Design the end of a robotic thumb, the part that touches objects and is turned by the thumb's last drive. From that drive's axis, with x along it toward the output, y to the back and z to the tip, the output is a cup of 17.6 mm diameter at x 6.8 to 12.2. Its ear, 5.6 mm wide and reaching x 8.3, is centred 11.3 mm out at 55° from y toward z and has an M2 screw through it; a second M2 screw on the axis goes in from outside. The drive's barrel, 10 mm in radius, lies at x -13 to 6.2. The tip turns from -4 to 90° and must stop at -6° against a face 10.5 mm below the axis. It should reach 35 to 42 mm from the axis and accept a touch pad on two M2 screws 12 mm apart, with a flat lead 6 mm wide. The drive stalls at 0.52 N m. Indoor use, 10 a year.

One cheek on one side has to carry a plate that lies across the whole thumb. That shape prints in one piece in PA12, and only the seat for the cup and the pocket for its ear need machining: the seat is bored to 17.7 mm and the pocket milled 5.7 mm wide, which leaves 0.05 mm a side for adhesive.

The cheek fills x 6.6 to 13. The ear's pocket keys the cup against turning, and an M2 insert behind it takes the screw. That insert reaches past the top of the cheek, so I add a block of nylon round it beside the plate. An eye through the outer lip admits the axis screw.

Everything that crosses the barrel starts 10.5 mm from the axis, 0.5 mm clear of it. A foot 2.3 mm thick runs forward from the plate there. The plate is 21 mm wide and 8.5 mm thick, with a round end 39 mm from the axis. It has two 2.4 mm holes 12 mm apart for the pad, and a slot of 6.4 x 1 mm through its root for the lead. A heel behind the cheek is the stop at -6°.

CAD program (CadQuery, mm):

```python
"""Thumb tip. A paddle, with a cheek for the horn, the output cup of the thumb's last drive."""

import math
import cadquery as cq

HALF_W = 13  # half a finger's width, rounded up so that a servo and its two bearings fit
HALF_T = 10  # half a finger's thickness, and the radius of barrels and cheeks
TIP_L = 39  # tip joint to the end
SWING_R = 10.5  # room that a barrel or cheek needs round its axis
BACK_STOP = 6
HEEL_W = 3
HEEL_Y = 4
GAP = 0.2  # play a side between printed pieces
EDGE_BREAK = 0.3
BOND = 0.05  # the line of epoxy round a horn
M2_INSERT_D, M2_INSERT_L = 3, 3
SHALLOW_ROOM = 0.8
BEARING_OD = 14
TUBE_WALL = 0.8
TUBE_D = BEARING_OD + 2 * TUBE_WALL
CHEEK_X = 6.6  # inner face of a cheek
HORN_SLOT_W, HORN_SLOT_X, HORN_TOP_X = 6.8, 11.1, 12.2
EYE_W, EYE_L, EYE_R = 8.4, 10, 1.3  # the slot widens round the horn's screw
HORN_CUP_D = TUBE_D + 2 * GAP
HORN_D = HORN_CUP_D + 2 * TUBE_WALL
EAR_D = 5.6
EAR_REACH = 11.3
EAR_X = 8.3
EAR_BLEND_R = 1.6
LINK_EAR = 55
FOOT_TOP_Z = 12.8
THUMB_FOOT_Y = -8
THUMB_FOOT_R = 1.5
TIP_W, TIP_FRONT_Y, TIP_BACK_Y = 21, 2, 10.5
PAD_HOLE_D, PAD_HOLE_Z, PAD_HOLE_PITCH = 2.4, 22.3, 12
PAD_SLOT_W, PAD_SLOT_H = 6.4, 1  # through the root of a tip, for the flat lead of a pad


def across(x):
    """Workplane square to x: its axes are y and z."""
    return cq.Workplane("YZ", origin=(x, 0, 0))


def facing(y):
    """Workplane square to y, looking to the front: its axes are x and z."""
    return cq.Workplane("XZ", origin=(0, y, 0))


def slab(x0, x1, y0, y1, z0, z1):
    """A box by its faces."""
    return cq.Workplane(origin=(x0, y0, z0)).box(x1 - x0, y1 - y0, z1 - z0, centered=False)


def stop_face(y, distance, angle):
    """Corner at y of a stop that meets a face so far from the axis, once that has swung by an angle."""
    return y, (abs(y) * math.sin(math.radians(angle)) - distance) / math.cos(math.radians(angle))


def ear_centre(angle):
    return EAR_REACH * math.cos(math.radians(angle)), EAR_REACH * math.sin(math.radians(angle))


def ear_pocket(angle):
    """The pocket for the rim of a horn with its ear, open to the inside."""
    radius, ear_d, depth = HORN_D / 2 + BOND, EAR_D + 2 * BOND, EAR_X + HALF_W
    ear = across(-HALF_W).center(EAR_REACH / 2, 0).slot2D(EAR_REACH + ear_d, ear_d).extrude(depth)
    return (
        across(-HALF_W)
        .circle(radius)
        .extrude(depth)
        .union(ear)
        .edges("|X")
        .filter(lambda e: 0 < e.Center().y < radius)
        .fillet(EAR_BLEND_R - BOND)
        .rotate((0, 0, 0), (1, 0, 0), angle)
    )


def horn_seat(ear):
    """What a cheek gives up to its horn, about the drive's axis: a seat and a pocket for the ear from the inside, with the way to them,
    and the slot and eye in which the horn shows."""
    seat_r = HORN_D / 2 + BOND
    seat = (
        cq.Workplane("XY")
        .polyline([
            (CHEEK_X, 0),
            (CHEEK_X, seat_r + EDGE_BREAK),
            (CHEEK_X + EDGE_BREAK, seat_r),
            (HORN_TOP_X, seat_r),
            (HORN_TOP_X, 0),
        ])
        .close()
        .revolve(360, (0, 0, 0), (1, 0, 0))
    )
    eye = across(HORN_TOP_X).rect(EYE_W, EYE_L).extrude(HALF_W - HORN_TOP_X).edges("|X").fillet(EYE_R)
    return (
        seat.union(ear_pocket(ear))
        .union(slab(HORN_SLOT_X, HALF_W, -HALF_W, HALF_W, -HORN_SLOT_W / 2, HORN_SLOT_W / 2))
        .union(eye)
    )


def heel():
    """Behind a cheek; the end of the link below meets it before the servo reaches its own stop."""
    return (
        across(CHEEK_X)
        .polyline([
            (0, 0),
            (0, -HALF_T),
            stop_face(HEEL_Y, SWING_R, BACK_STOP),
            stop_face(HALF_T, SWING_R, BACK_STOP),
            (HALF_T, 0),
        ])
        .close()
        .extrude(HEEL_W)
    )


def cheek(front):
    """The one-sided cheek under a link, round about its joint, with its heel."""
    return (
        across(CHEEK_X)
        .moveTo(front, SWING_R)
        .lineTo(HALF_T, SWING_R)
        .lineTo(HALF_T, 0)
        .threePointArc((0, -HALF_T), (front, math.sqrt(HALF_T**2 - front**2)))
        .close()
        .extrude(HALF_W - CHEEK_X)
        .union(heel())
    )


def paddle(foot_z, foot_front):
    """The round-ended plate of a tip on its foot, with the two holes for a pad and the slot for its lead."""
    return (
        facing(TIP_BACK_Y)
        .moveTo(-TIP_W / 2, foot_z)
        .lineTo(TIP_W / 2, foot_z)
        .lineTo(TIP_W / 2, TIP_L - TIP_W / 2)
        .threePointArc((0, TIP_L), (-TIP_W / 2, TIP_L - TIP_W / 2))
        .close()
        .pushPoints([(0, PAD_HOLE_Z), (0, PAD_HOLE_Z + PAD_HOLE_PITCH)])
        .circle(PAD_HOLE_D / 2)
        .moveTo(0, FOOT_TOP_Z + PAD_SLOT_H / 2)
        .rect(PAD_SLOT_W, PAD_SLOT_H)
        .extrude(TIP_BACK_Y - TIP_FRONT_Y)
        .union(slab(-TIP_W / 2, TIP_W / 2, foot_front, TIP_FRONT_Y, foot_z, FOOT_TOP_Z))
    )


# the hole for the insert behind the horn's ear
insert_hole = (
    across(EAR_X)
    .moveTo(*ear_centre(LINK_EAR))
    .circle(M2_INSERT_D / 2)
    .extrude(M2_INSERT_L + SHALLOW_ROOM)
)

tip = (
    paddle(SWING_R, THUMB_FOOT_Y)
    .faces("<Y")
    .edges(">Z")
    .fillet(THUMB_FOOT_R)
    .union(cheek(THUMB_FOOT_Y))
    .union(slab(TIP_W / 2, HALF_W, TIP_FRONT_Y, HALF_T, SWING_R, FOOT_TOP_Z))  # round the insert
    .cut(horn_seat(LINK_EAR))
    .cut(insert_hole)
)

result = tip
```
